This is the rear half of the case of a three-pole, 480 V, 30 A breaker. It carries the live parts and the mechanism, which all go in from the front.

Datum: middle of its back; x across, y to the line end, z forward. Poles at x 0 and ±25.4.
- Front half of the case: meets it at z 58, 76.2 x 160.
- M4 mounting screws: x ±12.7, y ±60.
- Lugs 12 x 12 x 24: y ±70, underside z 9, cables from the ends.
- Straps 10 wide: underside z 12; the line strap dips to z 4 from y 14 to 51.
- Steel core 16.5 x 6: y 23, underside z 6.7.
- Trip unit's foot: z 8, y -34 to -24.
- Arc chute 17 wide: y 32 to 51.
- Mechanism frame 27 wide: z 5.5, y -18 to 6.
- Crossbar, 12 across: y -10, z 34. Trip bar, 6 across: y -38, z 58.

Faults reach 65 kA. Lugs of different phases need 25.4 mm through air and 50.8 over surfaces. We build 4,000 a year.

The base must part three phases, bear arc gas and let everything drop in from the front. I make it as one open tray, compression moulded in BMC, a thermoset that does not melt under the arc.

The crossbar's bearings are slots 12.2 wide that open at the rim, so the assembled mechanism can be lowered in. Apart from shallow recesses, the side walls are 3.7 thick beside the chutes and 6.2 along most of the mechanism. Lips 2 high on both side walls lap inside the front half, which then holds the walls against bulging. Their strength under a fault is to be tested.

The lugs stand only 13.4 apart. Ribs between the cable mouths therefore run 7 beyond each end, and each has a groove 3 wide and 10 deep. At the rim the surface path is 11 + 8.8 + 23 + 11 = 54 mm. Without the groove it would be 34 and miss the 50.8.

Walls have 0.5 degrees of draft, and the chambers' long floor edges a radius of 2. The recesses, marks and seams in the side walls are undercuts, up to 0.8 deep, so the mould needs a slide on each side.

CAD program (CadQuery, mm):

```python
"""Breaker base."""

import cadquery as cq
from math import copysign, radians, sin, tan

T = 2
DRAFT = 0.5
ROOT_FILLET = 0.7
SLOPE = tan(radians(DRAFT))
M3 = 3
M4 = 4
M5 = 5
M6 = 6
CLEAR = {M3: 3.4, M4: 4.5, M5: 5.5, M6: 6.6}
PIN = 3
PIN_PLAY = 0.1
PEG_LENGTH = 3
PEG_TAPER = 3
CASE_W = 76.2
CASE_L = 160
CASE_SPLIT = 58
CASE_WALL = 3
CASE_FLOOR = 4
CASE_GROOVE = 64
CASE_RECESSES = (6.5, [(39, 15), (32, 42), (-31, 28)])
RECESS_DEPTH = 0.9
RECESS_HEAD, CASE_MARKS = (4.9, 0.5, 1), (6, [(72, 45), (-72, 45), (-72, 14)], 0.6)  # a head's diameter, height and slot; last the depth of marks and seams
CASE_SEAMS, SEAM = ([(CASE_GROOVE, 44), (44, 44), (16, 15), (-12, 15)], [(-18, 49), (-30, 46), (-25, 25), (-43, 19), (-43, 13)], [(-5, 32), (-26.2, 32)]), 0.8
POLE = 25.4
POLES = (-POLE, 0, POLE)
MOUNT_Y = 60
LID_SCREW_Y = 73
MOUNTS = [(i * POLE / 2, j * MOUNT_Y) for j in (1, -1) for i in (-1, 1)]
LID_SCREWS = [(i * POLE / 2, j * LID_SCREW_Y) for j in (1, -1) for i in (-1, 1)]
CHAMBER_W, CHAMBER_END, NECK_W, NECK_Y, CASE_PILOT = 18, 52, 12.4, (28.4, 30), 2.9
CASE_FILLET = CASE_FLOOR / 2
CHUTE_END, WELL_W, WELL_Y, LAP, LAP_Y = 53.5, 28.6, (-46, NECK_Y[0]), (2, 3), (35, 54)
BUTTRESS = 2.5
BUTTRESS_Y = (-34, 17)
SIDE_WALLS, RIM_LAP = [way * (POLE + CHAMBER_W / 2) for way in (-1, 1)], (1.8, 110, 2)  # their inner faces; the width, length and height of their lips
POCKET_W, POCKET_Y, POCKET_FLOOR, LUG_SEAT_Y, MOUTH_W, SHUT_OFF = 14, (55, 77.5), 9, 62.9, 8, 3.5
TONGUE_PLAY = 0.15
PHASE_RIB = 7  # beyond each end, for UL 489's 25.4 through air and 50.8 over surfaces between terminals
PHASE_GROOVE_W, PHASE_GROOVE_Y = 3, 77  # down the middle of each rib
SPIGOT = (7.8, 10)  # round each mounting screw, for 12.7 of creepage across the joint of the case
STRAP_W = 10
STRAP_Z = 12
STRAP_SCREW_Y = {-1: -60.5, 1: 57.5}
STRAP_SLOT = 11.4
LOOP_Y = (14, 51)
CONTACT_Y = 37
MOTOR_W = 16.5
MOTOR_Y = (20, 26)
MOTOR_Z = (6.7, 11.3, 29)
MOTOR_PLAY = 0.2
CURB = (15, 10)
BAR_AT = (-10, 34)
BAR_D = 12
FRAME_Z = (5.5, 80)
FRAME_FLOOR = (-18, 6)
FRAME_SCREWS = (-9, 1)
FRAME_SEAT = 3
FRAME_PEGS = [(-6, -14.5), (6, 2.5)]
TRIP_AT = (-38, CASE_SPLIT)
TRIP_WAY = 7.2  # the case stays clear of the trip bar, which moves with the frame's ears as they give under load
BIMETAL = (10, 1.5, 45)
BIMETAL_Z = 8
HEATER_T = 2
HEATER_Z = (BIMETAL_Z + BIMETAL[1], 40)
SILL_Y = (BUTTRESS_Y[0], -24)
SILL_Z = HEATER_Z[0] + HEATER_T
SILL_SCREW_Y = -29
SILL_PILOT = (2.4, 6.6)
MOUTH_FLARE = (CASE_SPLIT - STRAP_Z) * tan(radians(SHUT_OFF))
MOUTH = [(-MOUTH_W / 2, STRAP_Z), (MOUTH_W / 2, STRAP_Z), (MOUTH_W / 2 + MOUTH_FLARE, CASE_SPLIT), (-MOUTH_W / 2 - MOUTH_FLARE, CASE_SPLIT)]


def plan(z=0):
    """Sketch in x and y; extrudes toward +z."""
    return cq.Workplane("XY", origin=(0, 0, z))


def side(x=0):
    """Sketch in y and z; extrudes toward +x."""
    return cq.Workplane("YZ", origin=(x, 0, 0))


def front(y=0):
    """Sketch in x and z; extrudes toward -y."""
    return cq.Workplane("XZ", origin=(0, y, 0))


def outline(pen, corners):
    """A polygon; a third number rounds that corner. The first corner is sharp."""
    points = [cq.Vector(c[0], c[1], 0) for c in corners]
    pen = pen.moveTo(points[0].x, points[0].y)
    for k in range(1, len(corners)):
        p, radius = points[k], corners[k][2]
        if not radius:
            pen = pen.lineTo(p.x, p.y)
            continue
        a, b = (points[k - 1] - p).normalized(), (points[(k + 1) % len(points)] - p).normalized()
        half = a.getAngle(b) / 2
        start, end = p + a * (radius / tan(half)), p + b * (radius / tan(half))
        middle = p + (a + b).normalized() * (radius / sin(half) - radius)
        pen = pen.lineTo(start.x, start.y).threePointArc((middle.x, middle.y), (end.x, end.y))
    return pen.close()


def rounded(width, length, radius, centres=((0, 0),)):
    """Rectangles with round corners."""
    return cq.Sketch().push(centres).rect(width, length).reset().vertices().fillet(radius)


def discs(d, centres, z, height, taper=DRAFT):
    """Tapered pins or bores; they start at z with this diameter."""
    return plan(z).pushPoints(centres).circle(d / 2).extrude(height, taper=taper)


def folded(pen, path, t, radius):
    """The section of a bent sheet; the metal lies left of the path."""
    points = [cq.Vector(y, z, 0) for y, z in path]
    ways = [(b - a).normalized() for a, b in zip(points, points[1:])]
    near, far = [], []
    for p, a, b in zip(points, ways[:1] + ways, ways + ways[-1:]):
        turn = a.cross(b).z
        for face, depth in ((near, 0), (far, t)):
            q = p + cq.Vector(-a.y - b.y, a.x + b.x, 0) * (depth / (1 + a.dot(b)))
            face.append((q.x, q.y, 0 if abs(turn) < 1e-9 else radius + t - depth if turn > 0 else radius + depth))
    return outline(pen, near + far[::-1])


def room(width, y0, y1, floor):
    """A block from the base's rim down, with the draft of the case's moulds."""
    y0, y1 = sorted((y0, y1))
    length, depth = y1 - y0, CASE_SPLIT - floor
    lean = depth * SLOPE
    down = cq.Plane(origin=(0, y0, CASE_SPLIT), xDir=(1, 0, 0), normal=(0, 1, 0))
    return cq.Workplane(down).wedge(width, depth, length, lean, lean, width - lean, length - lean, centered=(True, False, False))


def round_core(core, radius):
    """Rounds a core's outer edges, which form the case's inside corners."""
    solid = core.solids().val()
    steps = (-0.1, 0.1)

    def is_outer(edge):
        # Less than half of what surrounds an outer edge is solid
        around = [edge.Center() + cq.Vector(x, y, z) for x in steps for y in steps for z in steps]
        return sum(solid.isInside(point) for point in around) < 4

    return core.edges("not >Z").filter(is_outer).fillet(radius)


def pocket(width, y0, y1, floor, sides=ROOT_FILLET, ends=ROOT_FILLET):
    """A room from the base's rim down; one radius runs along the sides of its floor, the other round its ends."""
    core = room(width, y0, y1, floor)
    if sides == ends:
        return round_core(core, sides)
    core = core.edges("|Y and <Z").fillet(sides)
    if ends:
        core = core.faces("<Y or >Y").edges("not >Z").fillet(ends)
    return core


def pole_chamber():
    """An outer pole's. A sill for the trip unit and a curb for the slot motor stay standing."""
    width = CHAMBER_W - 2 * BUTTRESS
    core = (
        room(CHAMBER_W, -CHAMBER_END, BUTTRESS_Y[0], CASE_FLOOR)
        .union(room(width, BUTTRESS_Y[0] - BUTTRESS, MOTOR_Y[1], SILL_Z))
        .union(room(width, SILL_Y[1], CURB[0], CASE_FLOOR))
    )
    return round_core(core, CASE_FILLET)


def middle_chamber():
    """The middle pole's, with the mechanism's well."""
    core = (
        room(WELL_W, *WELL_Y, SILL_Z)
        .union(room(WELL_W, WELL_Y[0], SILL_Y[0], CASE_FLOOR))
        .union(room(WELL_W, SILL_Y[1], CURB[0], CASE_FLOOR))
        .union(room(CHAMBER_W, -CHAMBER_END, BUTTRESS_Y[0], CASE_FLOOR))
    )
    return round_core(core, CASE_FILLET)


def terminal_pocket(way):
    """The strap's bed, and the lug's seat below it."""
    core = room(POCKET_W, way * POCKET_Y[0], way * POCKET_Y[1], STRAP_Z).union(
        room(POCKET_W, way * LUG_SEAT_Y, way * POCKET_Y[1], POCKET_FLOOR)
    )
    return round_core(core, ROOT_FILLET)


seat_play = MOTOR_PLAY + (CASE_SPLIT - MOTOR_Z[0]) * SLOPE
flare = CASE_SPLIT * SLOPE  # of the outer grooves, from the rim to the bottom

base = plan(CASE_SPLIT).placeSketch(rounded(CASE_W, CASE_L, 1.5)).extrude(-CASE_SPLIT, taper=DRAFT)
base = base.cut(
    plan().rarray(CASE_W, 2 * CASE_GROOVE, 2, 2).rect(2.5 + 2 * flare, 3 + 2 * flare).extrude(CASE_SPLIT, taper=DRAFT)
)
# Grooved ribs part the cable mouths, whose sills run out with them
base = base.union(
    plan(CASE_SPLIT)
    .placeSketch(rounded(2 * POLE + MOUTH_W, CASE_L + 2 * PHASE_RIB, CASE_FILLET))
    .extrude(-CASE_SPLIT, taper=DRAFT)
)
groove_start = PHASE_GROOVE_Y - flare
grooves = rounded(
    PHASE_GROOVE_W + 2 * flare,
    CASE_L - groove_start,
    ROOT_FILLET + flare,
    [(i * POLE / 2, j * (CASE_L + groove_start) / 2) for j in (1, -1) for i in (-1, 1)],
)
base = base.cut(plan().placeSketch(grooves).extrude(CASE_SPLIT, taper=DRAFT))

base = base.cut(middle_chamber())
outer_chamber = pole_chamber()
outer_pocket = pocket(CHAMBER_W, BUTTRESS_Y[1], NECK_Y[0], CURB[1])
for x in (-POLE, POLE):
    base = base.cut(outer_chamber.translate((x, 0, 0))).cut(outer_pocket.translate((x, 0, 0)))

# The arc chamber, the way of the line strap's loop, and a seat that keeps the slot motor off both of its legs
rooms = [
    pocket(CHAMBER_W, NECK_Y[1], CHUTE_END, CASE_FLOOR, CASE_FILLET),
    pocket(NECK_W, LOOP_Y[0] - 2 * CASE_FILLET, CONTACT_Y, CASE_FLOOR),
    pocket(MOTOR_W + 2 * seat_play, MOTOR_Y[0] - seat_play, MOTOR_Y[1] + seat_play, MOTOR_Z[0], CASE_FILLET / 2, 0),
    terminal_pocket(-1),
    terminal_pocket(1),
]
for x in POLES:
    for core in rooms:
        base = base.cut(core.translate((x, 0, 0)))

# Each terminal pocket has a slot for the strap and a mouth for the cable
for way in (-1, 1):
    slot = room(STRAP_SLOT, way * (CHAMBER_END - 2), way * (POCKET_Y[0] + 2), STRAP_Z)
    mouth = front(way * (CASE_L / 2 + PHASE_RIB)).polyline(MOUTH).close().extrude(PHASE_RIB + CASE_WALL + 1, both=True)
    for x in POLES:
        base = base.cut(slot.translate((x, 0, 0))).cut(mouth.translate((x, 0, 0)))

# A bed for the mechanism, which two pegs locate
base = base.union(
    plan(CASE_FLOOR)
    .center(0, sum(FRAME_FLOOR) / 2)
    .rect(CHAMBER_W, FRAME_FLOOR[1] - FRAME_FLOOR[0])
    .extrude(FRAME_Z[0] - CASE_FLOOR, taper=DRAFT)
)
base = base.edges(
    cq.selectors.BoxSelector(
        (-CHAMBER_W / 2 - 0.5, FRAME_FLOOR[0] - 0.5, CASE_FLOOR - 0.01),
        (CHAMBER_W / 2 + 0.5, FRAME_FLOOR[1] + 0.5, CASE_FLOOR + 0.01),
    )
).fillet(ROOT_FILLET)
base = base.union(discs(PIN, FRAME_PEGS, FRAME_Z[0], PEG_LENGTH, PEG_TAPER))

# A seat in the sill for each trip unit's feet
seat_top = SILL_Z + CASE_FILLET
seat_flare = (seat_top - BIMETAL_Z) * SLOPE
base = base.cut(
    plan(seat_top)
    .pushPoints([(x, sum(SILL_Y) / 2) for x in POLES])
    .rect(STRAP_W + 2 * PIN_PLAY + 2 * seat_flare, SILL_Y[1] - SILL_Y[0] + 2 * CASE_WALL + 2 * seat_flare)
    .extrude(BIMETAL_Z - seat_top, taper=DRAFT)
)

# Lips lap into the cover: along the side walls, which it ties together, and between the arc chutes
base = base.union(
    plan(CASE_SPLIT)
    .pushPoints([(x + copysign(RIM_LAP[0] / 2, x), 0) for x in SIDE_WALLS])
    .rect(RIM_LAP[0], RIM_LAP[1])
    .extrude(RIM_LAP[2], taper=DRAFT)
)
base = base.union(
    plan(CASE_SPLIT)
    .pushPoints([(x, sum(LAP_Y) / 2) for x in (-POLE / 2, POLE / 2)])
    .rect(LAP[0], LAP_Y[1] - LAP_Y[0])
    .extrude(LAP[1], taper=PEG_TAPER)
)

# Bearings of the crossbar, and ways for the trip bar, in the walls between the poles
r = BAR_D / 2 + 0.1
bearing = side().pushPoints([BAR_AT]).circle(r).extrude(POLE, both=True)
bearing_way = (
    side()
    .polyline([(BAR_AT[0] - r, BAR_AT[1]), (BAR_AT[0] + r, BAR_AT[1]), (BAR_AT[0] + r + 0.3, CASE_SPLIT), (BAR_AT[0] - r - 0.3, CASE_SPLIT)])
    .close()
    .extrude(POLE, both=True)
)
trip_way = side().pushPoints([TRIP_AT]).circle(TRIP_WAY / 2).extrude(POLE, both=True)
base = base.cut(bearing.union(bearing_way)).cut(trip_way)

base = base.cut(discs(CASE_PILOT, [(x, y) for x in POLES for y in STRAP_SCREW_Y.values()], STRAP_Z, -8.5))
base = base.cut(discs(SILL_PILOT[0], [(x, SILL_SCREW_Y) for x in POLES], BIMETAL_Z, -SILL_PILOT[1]))
base = base.cut(discs(CASE_PILOT, LID_SCREWS, CASE_SPLIT, -11.5))
# The mounting holes are narrowest halfway
for z, height in ((0, CASE_SPLIT / 2), (CASE_SPLIT, -CASE_SPLIT / 2)):
    base = base.cut(discs(CLEAR[M4] + CASE_SPLIT * SLOPE, MOUNTS, z, height))
base = base.cut(discs(SPIGOT[0] + 2 * TONGUE_PLAY, MOUNTS, CASE_SPLIT, -SPIGOT[1] - 2 * TONGUE_PLAY))
frame_screws = [(0, y) for y in FRAME_SCREWS]
base = base.cut(plan().pushPoints(frame_screws).circle(CLEAR[M3] / 2).extrude(CASE_SPLIT))
base = base.cut(plan().pushPoints(frame_screws).circle(6.5 / 2).extrude(FRAME_SEAT))

for way in (-1, 1):
    wall = way * CASE_W / 2
    base = base.cut(side(wall).pushPoints(CASE_RECESSES[1]).circle(CASE_RECESSES[0] / 2).extrude(RECESS_DEPTH, both=True))
    # The slotted heads in the recesses are moulded on
    heads = (
        cq.Sketch()
        .push(CASE_RECESSES[1])
        .circle(RECESS_HEAD[0] / 2)
        .rect(RECESS_HEAD[2], CASE_RECESSES[0], angle=-30, mode="s")
        .reset()
    )
    base = base.union(side(way * (CASE_W / 2 - RECESS_DEPTH)).placeSketch(heads).extrude(way * RECESS_HEAD[1]))
    base = base.cut(side(wall).pushPoints(CASE_MARKS[1]).circle(CASE_MARKS[0] / 2).extrude(CASE_MARKS[2], both=True))
    # The stepped seams in the sides are grooves
    for seam in CASE_SEAMS:
        base = base.cut(folded(side(wall), seam, SEAM, T).extrude(CASE_MARKS[2], both=True))

result = base
```
